This piece closes the rear end of a flooded robotic fish, round the neck of its beating tail. Measure from the hull's centre line and its rear face.
- The hull's opening is a rounded oval, about 109 mm wide and 146 mm high inside.
- The tail pivots on a vertical axis 15 mm ahead of the rear face and swings up to 24.6° each way. Round the axis the neck carries a barrel of 23 mm radius, 30 mm high. Behind the barrel the neck is 22 mm wide and 30 mm high, and the fin comes off it.
- No gap round the neck may admit a 12 mm fingertip.
- Two metal plates, 28 mm wide and 8 mm thick, end 8 mm behind the rear face, centred 51.5 mm above and below the centre line. Each has an M3 thread in both side edges, 4.5 mm behind the face. They are the only fixing.
- The space ahead must fill and drain.
- Chlorinated water; only wash from the tail loads it. Two a year.

The hull's oval and the plate ends make an awkward shape, and two a year pay for no tool, so I print it in PA12 powder.

The body is a 3 mm wall that slips into the opening with 0.3 mm to spare. Its slot is 41 by 33 mm. The barrel leaves about 3 mm each side at the outer face, 0.9 mm at the inner one and 1.5 mm above and below, and because it is round, those gaps stay the same up to about 21° of swing. Beyond that the neck's flat side comes into the slot, and at 24.6° it leaves 1.5 mm at the outer face.

Two hollow lugs stand 10 mm out over the plate ends, with 2 mm of wall behind them and 0.15 mm of play on each side. Each lug ramps up from the slot's side. Countersunk M3 screws enter from left and right, so they can be reached with the tail in place.

Four 4 mm holes, near the top and bottom of the wall, let air out and water through. Two small nubs stand above and below on the centre line.

CAD program (build123d, mm):

```python
"""Transom. x runs toward the nose, with the hull's rear face at x = 5; y and z count from the centre line."""

import functools
import math
from build123d import *

REAR_X = 5
TIP_X = 585
WALL = 3
GAP = 0.3
FULLNESS = 2.6  # of the cross-section, where 2 is an ellipse
HULL = (  # x, half width, half height
    (-5, 54, 73), (60, 78, 95), (110, 92, 111), (170, 98, 127), (230, 100, 138), (290, 100, 146), (345, 100, 150),
    (400, 100, 147), (447, 96, 137), (484, 78, 109), (527, 52, 68), (562, 28, 35), (579, 14, 17), (TIP_X, 4, 4))
NUB_D, NUB_H, NUB_Z = 5, 7, 70
TRANSOM_VENT_Y, TRANSOM_VENT_Z = 8, 68  # vent and drain the space ahead of the transom
VENT_D = 4
TRANSOM_LUG_H, TRANSOM_LUG_W, TRANSOM_LUG_Z = 10, 34, (22, 38, 63)  # foot of the ramp, its top, end of the lug
TRANSOM_SCREW_X = 0.5
NECK_SLOT = (41, 33)
CLEAR = {2: 2.4, 3: 3.4, 4: 4.5, 5: 5.5, 6: 6.6}
PIVOT_PLATE_Z = 47.5
PIVOT_PLATE_T = 8
PIVOT_MID_Z = PIVOT_PLATE_Z + PIVOT_PLATE_T / 2
PIVOT_TAB_X = -3
PIVOT_TAB_Y = 14
FAR = 170
SIDES = (-1, 1)


def outline(points, plane=Plane.XZ):
    """A closed polygon on a plane."""
    return plane * Face(Wire.make_polygon([Vector(*p) for p in points]))


def block(x0, x1, z0, z1, y0=-FAR, y1=FAR):
    return Solid.make_box(x1 - x0, y1 - y0, z1 - z0, Plane((x0, y0, z0)))


def across(x):
    """The plane square to the fish at x, with y and z as its axes."""
    return Plane.YZ.offset(x)


def facing(point, way):
    """A place on a face whose normal is way."""
    return Plane(point, z_dir=way).location


@functools.cache
def stations(rows, offset):
    """Sections (x, half width, half height) on smooth curves through the rows, offset from the skin; closer toward the front."""
    steps = [math.hypot(b[0] - a[0], b[2] - a[2]) for a, b in zip(rows, rows[1:])]
    rates = [[(v - u) / h for u, v in zip(a, b)] for a, b, h in zip(rows, rows[1:], steps)]
    slopes = [rates[0], *([2 * p * q / (p + q) if p * q > 0 else 0 for p, q in zip(a, b)] for a, b in zip(rates, rates[1:])), rates[-1]]
    found, count = [], 2 * len(rows)
    for i in range(count + 1):
        s, k = sum(steps) * (1 - (1 - i / count) ** 1.35), 0
        while k < len(steps) - 1 and s > steps[k]:
            s, k = s - steps[k], k + 1
        t, h = s / steps[k], steps[k]
        ends = list(zip(rows[k], rows[k + 1], slopes[k], slopes[k + 1]))
        x, wide, high = ((1 + 2 * t) * (1 - t) ** 2 * a + t * (1 - t) ** 2 * h * p + t * t * (3 - 2 * t) * b + t * t * (t - 1) * h * q for a, b, p, q in ends)
        dx, dw, dh = (6 * t * (t - 1) * (a - b) / h + (3 * t - 1) * (t - 1) * p + t * (3 * t - 2) * q for a, b, p, q in ends)
        shift = -offset * dh / math.hypot(dx, dh)
        wide += offset * math.hypot(1, dw / dx) + shift * dw / dx
        if offset >= 0 or wide > 6:
            found.append((x + shift, wide, high + offset * dx / math.hypot(dx, dh)))
    return found


@functools.cache
def skin(offset=0, rows=HULL):
    """The solid inside the skin, or inside a surface offset from it."""
    turns = [math.radians(15 * k + 52.5) for k in range(24)]
    reach = [(abs(math.cos(t)) ** FULLNESS + abs(math.sin(t)) ** FULLNESS) ** (-1 / FULLNESS) for t in turns]
    ovals = [[(x, wide * r * math.cos(t), high * r * math.sin(t)) for t, r in zip(turns, reach)] for x, wide, high in stations(rows, offset)]
    return Solid.make_loft([Wire([Edge.make_spline(oval, periodic=True, parameters=list(range(25)))]) for oval in ovals])


def inside_hull(x):
    """The cross-section of a wall that slips into the hull at x."""
    return (skin(-WALL - GAP) & block(x, x + 1, -FAR, FAR)).faces().sort_by(Axis.X)[0]


TRANSOM_SCREWS = [facing((TRANSOM_SCREW_X, a * TRANSOM_LUG_W / 2, b * PIVOT_MID_Z), (0, a, 0)) for a in SIDES for b in SIDES]

foot, top, end = TRANSOM_LUG_Z
with BuildPart() as transom:
    extrude(inside_hull(REAR_X), amount=WALL, dir=(1, 0, 0))
    with BuildSketch(across(REAR_X)):  # nubs at the top and bottom
        with GridLocations(0, 2 * NUB_Z, 1, 2):
            Circle(NUB_D / 2)
    extrude(amount=-NUB_H)
    for side in SIDES:  # lugs over the ends of the pivot plates
        lug = [(REAR_X, foot), (REAR_X - TRANSOM_LUG_H, top), (REAR_X - TRANSOM_LUG_H, end), (REAR_X, end)]
        extrude(outline([(x, side * z) for x, z in lug]), amount=TRANSOM_LUG_W / 2, both=True)
        with Locations((PIVOT_TAB_X, 0, side * PIVOT_MID_Z)):
            Box(2 * TRANSOM_LUG_H, 2 * PIVOT_TAB_Y + GAP, PIVOT_PLATE_T + GAP, align=(Align.MIN, Align.CENTER, Align.CENTER), mode=Mode.SUBTRACT)
    with Locations(*TRANSOM_SCREWS):
        CounterSinkHole(CLEAR[3] / 2, 6.72 / 2, WALL + 1, 90)
    with BuildSketch(across(REAR_X)):  # the neck swings in this slot
        RectangleRounded(*NECK_SLOT, 1.5)
        with GridLocations(2 * TRANSOM_VENT_Y, 2 * TRANSOM_VENT_Z, 2, 2):
            Circle(VENT_D / 2)
    extrude(amount=WALL, mode=Mode.SUBTRACT)

result = transom.part
```
